Coolant must not creep under the top edge of a sheet metal guard where it is screwed to an iron housing. The housing has a ledge for it, 16 mm from front to back and 158.5 mm long, sunk 3 mm below the top. The guard's sheet is 2 mm thick and must end flush, so 1 mm is left for the seal. Four M5 screws pass through, in a row 8 mm behind the ledge's front edge, at 22.5 and 67.5 mm either side of the middle. The seal has to stay in place while the guard is slid on. There is one such joint on each of 300 machines a year.

The joint is long, and thin sheet between screws 45 mm apart can't press a hard gasket evenly, so the seal must be soft. I use self-adhesive closed-cell NBR foam, 1.5 mm thick, squeezed by a third to the 1 mm available. Open-cell foam would soak up the coolant and let it through, and NBR withstands the oil in it. The adhesive holds it on the ledge while the guard goes on.

It is a flat strip, 15 mm wide and as long as the ledge, 158.5 mm. It ends level with the ledge's rear edge, which leaves 1 mm free at the front, so it can't be pinched up into the visible seam. The four 5.5 mm holes clear the screws and keep at least 4 mm of foam on either side, so the seal runs unbroken past each one.

CAD program (FreeCAD, mm):

```python
"""Guard top gasket.

x runs backward: the ledge's front edge is at x = 140 and its rear edge at x = 156.
y runs along the ledge, whose middle is at y = -4.75. z points down, toward the ledge.
"""

import FreeCAD as App
import Part
from FreeCAD import Vector

SHEET = 2
STRIP_T = 1.5
STRIP_SET = 1
CLEARANCE = {3: 3.4, 4: 4.5, 5: 5.5, 6: 6.6, 8: 9, 10: 11}
REAR = -87
HOUSING_FACE = 77.5
H_SEAM = 140
H_BACK = 156
REBATE = SHEET + STRIP_SET
STRIP_W = 15
GUARD_W = HOUSING_FACE - REAR

GUARD_ROW = (H_SEAM + H_BACK) / 2
GUARD_TOP_SCREWS = [(GUARD_ROW, (REAR + HOUSING_FACE) / 2 + 45 * k) for k in (-1.5, -0.5, 0.5, 1.5)]
screw = 5

strip = Part.makeBox(
    STRIP_W, GUARD_W - 2 * REBATE, STRIP_T, Vector(H_BACK - STRIP_W, REAR + REBATE, 0)
)
holes = [
    Part.makeCylinder(CLEARANCE[screw] / 2, STRIP_T, Vector(x, y, 0))
    for x, y in GUARD_TOP_SCREWS
]

result = strip.cut(holes)
Part.show(result)
```
